This is the belly of a 6000 m vehicle between stations 1330 and 2580: the lower half of a round hull of radius 355. Heights are from the hull's axis.

Two housings lie above it, centred 155 to each side at height −85. Yokes of radius 154 clamp them at stations 1680 and 2425. Each yoke has a foot at height −241.5 with an M8 thread, whose bolt stands in a 12 mm sleeve 48 long; a 27 mm flange on the sleeve, under the bolt's head, holds the block. Its ears reach 306 from the centreline, and their screw heads −153.

A drop weight of 136 diameter leaves downward at station 1540. A 10 mm safety pin crosses it in a groove of 108 diameter, at station 1601, height −295, pushed in from starboard to 72 past the centreline. A side-scan array of 900 × 60 sits on each flank, centred at 1940 and 132° from the top, with four M6 screws, 130 and 380 fore and aft of its middle, and a cable 420 ahead of it.

The material may shrink by 0.85 % at 61 MPa. Four a year.

Syntactic foam gives lift at 61 MPa. It is routed as one half shell 1248 long, so the bed for both housings is a single straight cut.

The bed has a radius of 157, which leaves 3 mm round the yokes. Only their feet come within half a millimetre, so the shrinking foam does not grip the housings.

Between the bolts it shrinks by 745 × 0.0085 = 6.3 mm. The 19 mm holes give 7 mm round the sleeves, and they lie 3 mm further apart than the bolts, which makes 10.

Pockets 44 long clear the yokes' ears. They leave only 10 mm of foam to the skin, as little as stands between the weight's well and the recess for its pin; these are the thinnest places. Elsewhere the bed leaves 21.

The weight's well is 152 across. An 11 mm bore guides the safety pin on both sides of it, from a recess for the hand. The arrays have potted M6 inserts and 25 mm cable holes, and a 16 mm hole drains the bed.

The model, in build123d:

```python
"""Mid lower block."""

import functools
import math
from collections import namedtuple
from build123d import *

UP = (0, 0, 1)
DOWN = (0, 0, -1)
AFT = (1, 0, 0)
PORT = (0, -1, 0)
STARBOARD = (0, 1, 0)
HULL_R = 355
NOSE_X = 90
FORE_X = 390
MID_X = 1330
AFT_X = 2580
TAIL_X = 2880
COLLAR_X = 3495
NOSE_Z, NOSE_R, COLLAR_R = 135, 102, 148
SEAM = 1  # each block stands back from its seams
BOW = [(NOSE_X, NOSE_R, NOSE_Z), (140, 136, 130), (200, 166, 121), (290, 204, 102), (FORE_X, 238, 80), (500, 269, 59), (620, 296, 40),
       (760, 321, 22), (900, 338, 10), (1050, 350, 3), (1200, HULL_R, 0), (MID_X, HULL_R, 0)]  # station, radius, height of the centre
STERN = [(AFT_X, HULL_R), (TAIL_X, 336), (3100, 294), (3300, 231), (COLLAR_X, COLLAR_R)]  # station, radius
CORNER = 11  # inside corners of routed pockets
STEP, TERRACE = 100, 17  # deep wells widen by a terrace at each step, to let the spindle in
SLEEVE_L = 48
SLEEVE_HOLE = 19
BOLT_WELL = 34
CABLE_HOLE = 25
DRAIN_D = 16
INSERTS = {4: (7, 14), 6: (10, 12), 8: (12, 16), 12: (20, 30)}  # thread: diameter and length of the insert that is potted into foam or nylon for it
CHANNEL = 80  # half width of the way for spine and cables
YOKE_R = 154
YOKE_FOOT = 156.5
YOKE_BOLT = 143
YOKE_EAR = 60
BED_R = YOKE_R + 3  # the belly block touches only the foot of each yoke, and has room to shrink
EAR_ROOM = 22
BATTERY_SADDLES, ELECTRONICS_SADDLES = (1680, 2425), (960, 1200)
HOLE_LEAD = dict(zip(BATTERY_SADDLES, (-1.5, 1.5)))  # the middle blocks' holes lie further apart than their bolts: 10 of travel for 6.3 of shrinkage
WING_BOLT_Y = 230
BOW_ARMS = (425, 690)
ARM_BOLT_Y = 190
BATTERY_Y = 155
BATTERY_Z = -85
ARRAY_X = 1940
ARRAY_ANGLE = 132
ARRAY_SCREWS = (-380, -130, 130, 380)
ARRAY_LEAD = -420
ASCENT_X = 1540
WEIGHT_WELL = 152
Lock = namedtuple("Lock", "x z tip wall")  # tip, wall: y of the pin's end, and of the recess that its handle lies in
ASCENT_LOCK = Lock(ASCENT_X + 61, -295, -72, 72)
LOCK_HOLE = 11
Bore = namedtuple("Bore", "at along d depth tap tap_depth countersink ream", defaults=(0, 0, 0, 0))
Pocket = namedtuple("Pocket", "x y length width corner floor")
Bay = namedtuple("Bay", "plan floor")  # a pocket with a convex plan
Well = namedtuple("Well", "x y d floor")
Trough = namedtuple("Trough", "y z radius span", defaults=(0,))  # along x; span: flat floor between two centres
Block = namedtuple("Block", "start end side split inner outer inner_wells outer_wells troughs panels reliefs", defaults=((), (), ()))  # reliefs: pockets in a trough's wall


def potted(at, along, size):
    """For a threaded insert and its glue."""
    d, length = INSERTS[size]
    return Bore(at, along, d + 0.2, length + 3 + 0.3 * d)


def drilled(bores):
    """The room that each drill, reamer, tap and countersink leaves."""
    rooms = []
    for bore in bores:
        mouth, full = (bore.tap or bore.ream or bore.d) / 2, bore.depth - 0.3 * bore.d
        side = [(mouth, -1)]
        if bore.countersink:
            side = [(bore.countersink / 2 + 2, -2), (mouth, bore.countersink / 2 - mouth)]
        if bore.tap:
            side += [(mouth, bore.tap_depth), (bore.d / 2, bore.tap_depth)]
        side += [(side[-1][0], full), (0, bore.depth), (0, side[0][1])]
        face = Face(Wire.make_polygon([(r, 0, z) for r, z in side]))
        rooms.append(Plane(bore.at, z_dir=bore.along).location * Solid.revolve(face, 360, Axis.Z))
    return rooms


def outline_of(pocket):
    with BuildSketch() as sketch:
        if isinstance(pocket, Bay):
            Polygon(*pocket.plan, align=None)
            fillet(sketch.vertices(), CORNER)
        else:
            with Locations((pocket.x, pocket.y)):
                Circle(pocket.corner) if pocket.length == pocket.width == 2 * pocket.corner else RectangleRounded(pocket.length, pocket.width, pocket.corner)
    return sketch.sketch


@functools.cache
def bow():
    with BuildPart() as body:
        for x, radius, centre in BOW:
            with BuildSketch(Plane((x, 0, centre), x_dir=STARBOARD, z_dir=AFT).rotated((-37, 0, 0))):
                Circle(radius)
        loft()
    return body.part


@functools.cache
def midbody():
    return Solid.make_cylinder(HULL_R, AFT_X - MID_X, Plane((MID_X, 0, 0), x_dir=STARBOARD, z_dir=AFT))


@functools.cache
def stern():
    with BuildPart() as body:
        with BuildSketch():
            with BuildLine():
                Spline(STERN, tangents=((1, 0), (1, -0.48)))
                Polyline(STERN[-1], (COLLAR_X, 0), (AFT_X, 0), STERN[0])
            make_face()
        revolve(axis=Axis.X)
    return body.part


def skin_at(x):
    return bow() if x < MID_X else midbody() if x < AFT_X else stern()


def between(start, end, half, floor, y=0):
    return Pocket((start + end) / 2, y, end - start, 2 * half, CORNER, floor)


def round_pocket(x, y, d, floor):
    return Pocket(x, y, d, d, d / 2, floor)


def lock_recess(lock):
    return between(lock.x - 22, lock.x + 22, 75, lock.z + 23, y=lock.wall + 75)


def lock_bore(lock, end):
    return Bore((lock.x, lock.wall, lock.z), PORT, LOCK_HOLE, lock.wall - end + 6)


LOWER_BOLTS = [(300, 0, 0), (355, 0, 0), *[(x, y, 0) for x in BOW_ARMS for y in (-ARM_BOLT_Y, ARM_BOLT_Y)],
               *[(x, y, 0) for x in ELECTRONICS_SADDLES for y in (-WING_BOLT_Y, WING_BOLT_Y)],
               *[(x, y, BATTERY_Z - YOKE_FOOT) for x in BATTERY_SADDLES for y in (-BATTERY_Y, BATTERY_Y)], *[(x, 0, 0) for x in (2608, 2852, 2910, 3372)]]


def holes_for(bolts):
    return [(x + HOLE_LEAD.get(x, 0), y, z) for x, y, z in bolts]


def lower_block(start, end, split=0, inner=(), outer=(), troughs=(), reliefs=()):
    bolts = holes_for(bolt for bolt in LOWER_BOLTS if start < bolt[0] < end)
    inner_wells = [Well(x, y, SLEEVE_HOLE, z - SLEEVE_L - 8) for x, y, z in bolts if z == 0]
    outer_wells = [*[Well(x, y, BOLT_WELL, z - SLEEVE_L) for x, y, z in bolts], *[Well(x, y, SLEEVE_HOLE, z + 8) for x, y, z in bolts if z]]
    return Block(start, end, -1, split, inner, outer, inner_wells, outer_wells, troughs, reliefs=reliefs)


EAR_ROOMS = [between(x - EAR_ROOM, x + EAR_ROOM, half, BATTERY_Z - YOKE_EAR - below, y=s * (BATTERY_Y + YOKE_BOLT - 20)) for x in BATTERY_SADDLES for s in (-1, 1) for half, below in ((32, 2), (30, 10))]  # for ear and screw head


def mid_lower():
    return lower_block(MID_X, AFT_X, inner=[between(MID_X - 30, AFT_X + 30, BATTERY_Y + BED_R + TERRACE - 1, -STEP / 2)], troughs=[Trough(0, BATTERY_Z, BED_R, span=2 * BATTERY_Y)],
                       outer=[round_pocket(ASCENT_X, 0, WEIGHT_WELL, BATTERY_Z - BED_R + 2), lock_recess(ASCENT_LOCK)], reliefs=EAR_ROOMS)


def trough_section(trough, side):
    with BuildSketch(Plane.YZ) as section:
        with Locations((trough.y, trough.z)):
            SlotCenterToCenter(trough.span, 2 * trough.radius) if trough.span else Circle(trough.radius)
            with Locations((0, -side * HULL_R / 2)):
                Rectangle(trough.span + 2 * trough.radius, HULL_R)
    return section.sketch


def panel_plane(panel):
    return Plane((panel.x, 0, 0), x_dir=AFT, z_dir=UP).rotated((panel.angle, 0, 0)).offset(panel.floor)


def on_flank(x, side, radius=HULL_R):
    return (x, side * radius * math.sin(math.radians(ARRAY_ANGLE)), radius * math.cos(math.radians(ARRAY_ANGLE)))


def drains(stations, floor):
    return [Bore((x, 0, floor), DOWN, DRAIN_D, 125) for x in stations]


MID_LOWER_BORES = [bore for s in (-1, 1) for bore in (*[potted(on_flank(ARRAY_X + x, s), on_flank(0, s, -1), 6) for x in ARRAY_SCREWS],
                                                      Bore(on_flank(ARRAY_X + ARRAY_LEAD, s), on_flank(0, s, -1), CABLE_HOLE, 50))]
MID_LOWER_BORES += [*drains((2500,), BATTERY_Z - BED_R), lock_bore(ASCENT_LOCK, ASCENT_LOCK.tip)]
block = mid_lower()
bores = MID_LOWER_BORES

with BuildPart() as piece:
    add(skin_at((block.start + block.end) / 2))
    with Locations(((block.start + block.end) / 2, 0, block.split + block.side * HULL_R)):
        Box(block.end - block.start - 2 * SEAM, 3 * HULL_R, 2 * HULL_R, mode=Mode.INTERSECT)
    for trough in block.troughs:
        extrude(Pos(block.start, 0, 0) * trough_section(trough, block.side), block.end - block.start, dir=AFT, mode=Mode.SUBTRACT)
    for pockets, wells, way in (([*block.inner, *block.reliefs], block.inner_wells, -block.side), (block.outer, block.outer_wells, block.side)):
        for pocket in (*pockets, *[round_pocket(*well) for well in wells]):
            extrude(Pos(0, 0, pocket.floor) * outline_of(pocket), 2 * HULL_R, dir=(0, 0, way), mode=Mode.SUBTRACT)
    for panel in block.panels:
        with BuildSketch(panel_plane(panel)):
            RectangleRounded(panel.length + 1, panel.width + 1, panel.corner + 0.5)
        extrude(amount=HULL_R, mode=Mode.SUBTRACT)
        with BuildSketch(panel_plane(panel)):
            with Locations([(x, 0) for x in panel.holes]):
                Circle(panel.way / 2)
        extrude(amount=CHANNEL - 4 - panel.floor, mode=Mode.SUBTRACT)
    if bores:
        add(drilled(bores), mode=Mode.SUBTRACT)

result = piece.part
```
